People also lift this 20 kg pool cleaner by its bumper, with one hand at the front and one at the rear, so a wet hand must hold 150 N here without slipping. The bumper is a 37 mm tube with a 2.5 mm wall. It is made in two halves whose ends face each other with a 3 mm gap, and the part has to cover that joint and keep the ends apart. On each side of the joint, 111 mm of tube is free before the hoods begin; from 79 mm outward, the shelves that carry the bumper run under it, 24 mm below its axis. The machine's carrying handle, a 45 mm tube, folds down and should come to rest on this part; its axis then lies 26 mm outside the bumper's axis and 38 mm above it. Sun and chlorinated water reach it all year. Output: 6,000 pieces a year.

A soft sleeve can cover the joint, hold the hand and cushion the handle at once. EPDM stands sun and chlorine, and is pressed between two mould halves round two core pins.

The handle sets the outside. The two axes end √(26² + 38²) = 46 mm apart, and the handle's radius takes 22.5 of it, so on the bumper the sleeve measures 47 mm across and the tube just rests on its plain end bands. Underneath, 24 − 23.5 = 0.5 mm is left to the shelves.

The bore is 35.5 mm, 1.5 mm under the tube, and the sleeve grips by its own stretch of 4%, without glue; soapy water helps it on. A bore only 0.4 mm under the tube wouldn't surely grip: that is a stretch of only 1%, and a moulded rubber bore of this size can come out about 0.5 mm too wide, so some sleeves would sit loose and turn in the hand. At 35.5 mm, even such a bore stays 1 mm under the tube. Rubber keeps its volume when it stretches, so the outside is moulded at √(47² − 37² + 35.5²) = 45.8 mm, and the tube widens it to 47 mm. A 3 mm rib inside fills the gap between the bumper's ends. It reaches 4 mm inward, past the tube's wall, so each end stops squarely on it and the sleeve cannot wander.

At 216 mm long it leaves 3 mm to each hood. Nine shallow hollows, 2 mm deep, give the fingers a hold between the end bands.

The part in FreeCAD (millimetres):

```python
"""Grip. Stretched over the joint of the bumper's halves, with a rib between their ends."""

import FreeCAD as App
import Part
from FreeCAD import Vector

SIGNS = (1, -1)
BUMPER_D = 37
GRIP_L, GRIP_D, GRIP_END, GRIP_WAVES, GRIP_RIB = 216, 45.8, 24, 9, 3  # as moulded; the bumper stretches it to 47 across

r, half, bore = GRIP_D / 2, GRIP_L / 2, BUMPER_D / 2 - 0.75  # a stretch of 4% holds it without glue
wave = (GRIP_L - 2 * GRIP_END) / GRIP_WAVES

top, bottom = [[
    Vector(bore - 4, 0, s * GRIP_RIB / 2),
    Vector(bore, 0, s * GRIP_RIB / 2),
    Vector(bore, 0, s * half),
    Vector(r - 2, 0, s * half),
    Vector(r, 0, s * (half - 2)),
    Vector(r, 0, s * (half - GRIP_END + 2)),
    Vector(r - 1, 0, s * (half - GRIP_END)),
] for s in SIGNS]
edges = Part.makePolygon(bottom[::-1] + top).Edges
for k in reversed(range(GRIP_WAVES)):  # finger hollows
    z = GRIP_END - half + k * wave
    edges.append(Part.Arc(Vector(r - 1, 0, z + wave), Vector(r - 3, 0, z + wave / 2), Vector(r - 1, 0, z)).toShape())

profile = Part.Face(Part.Wire(edges))
grip = profile.revolve(Vector(0, 0, 0), Vector(0, 0, 1), 360)

result = grip
Part.show(result)
```
